The camera ball under our aircraft tilts between two cheeks of a plastic yoke. A motor drives one side. You do the pivot for the other. Datum is the cheek's outer face, on the tilt axis, measured inward. The cheek is 5 mm thick, with a reamed 17 mm hole and two M3 inserts, 27 mm apart, either side of it. The ball's face lies at 7 mm. Flush in it sits a 6802 bearing, 15 × 24 × 5 mm, whose inner ring is 17.9 mm outside.

The pivot has to go in from outside, after the ball is in place, and come out again for service. The cameras' leads, eight fine wires, pass through it and twist as the ball turns through 110°. It carries about 15 N at 3 g, but any play shows in the picture. 150 a year.

15 N is nothing for a 15 mm journal, so fit and the wires decide the shape. I turn it from 6061-T6 bar, with the seat in the cheek and the bearing's journal cut in one chucking, so that they share one axis.

A flange, 36 × 2.5 mm, rests on the cheek and takes two M3 screws from outside. Behind it a neck of 16.95 mm fills the reamed hole with 0.05 mm of play. It is 7 mm long, so it bridges the gap and ends exactly at the bearing. Its shoulder is wider than the 15 mm journal but smaller than the 17.9 mm inner ring, so it touches nothing that turns with the ball.

The journal runs 5.5 mm further, through the bearing, and has a 0.5 mm chamfer to find its way in. The model still has the journal at 15 mm. Turn it to 14.98–14.99 mm, so that it slides into the ring by hand with at most 0.02 mm of play. A weak retaining compound fills that play, and lets go for service. A 10 mm bore lets the leads through on the axis, where they only twist, and still leaves 2.5 mm of wall. Sharp mouths on the bore would chafe the leads as they twist, so I round both to 0.5 mm.

CAD program (FreeCAD, mm):

```python
"""Tilt axle."""

import FreeCAD as App
import Part
from FreeCAD import Vector

CLEAR = {2: 2.2, 3: 3.4, 4: 4.5, 5: 5.5, 6: 6.6, 10: 10.5}  # clearance holes
FIT = 0.05  # off the diameter of a pilot
BALL_HALF = 48
CHEEK_OUT = 55
IDLER, AXLE_FLANGE, AXLE_SCREWS, AXLE_BORE, AXLE_SEAT = (15, 24, 5), (36, 2.5), 27, 10, 17  # 6802
AXLE_NECK = CHEEK_OUT - BALL_HALF

top = AXLE_NECK + IDLER[2] + 0.5
bottom = -AXLE_FLANGE[1]

flange = Part.makeCylinder(AXLE_FLANGE[0] / 2, AXLE_FLANGE[1], Vector(0, 0, bottom))
neck = Part.makeCylinder((AXLE_SEAT - FIT) / 2, AXLE_NECK)
seat = Part.makeCylinder(IDLER[0] / 2, top)  # seat of the 6802 bearing
axle = flange.fuse(neck).fuse(seat).removeSplitter()
axle = axle.makeChamfer(0.5, [e for e in axle.Edges if abs(e.CenterOfMass.z - top) < 1e-4])

axle = axle.cut(Part.makeCylinder(AXLE_BORE / 2, top - bottom + 2, Vector(0, 0, bottom - 1)))
mouths = [e for e in axle.Edges
          if isinstance(e.Curve, Part.Circle) and abs(e.Curve.Radius - AXLE_BORE / 2) < 1e-4]
axle = axle.makeFillet(0.5, mouths)  # the bore's mouths, where the leads twist

for x in (-AXLE_SCREWS / 2, AXLE_SCREWS / 2):
    axle = axle.cut(Part.makeCylinder(CLEAR[3] / 2, AXLE_FLANGE[1] + 2, Vector(x, 0, bottom - 1)))

result = axle
Part.show(result)
```
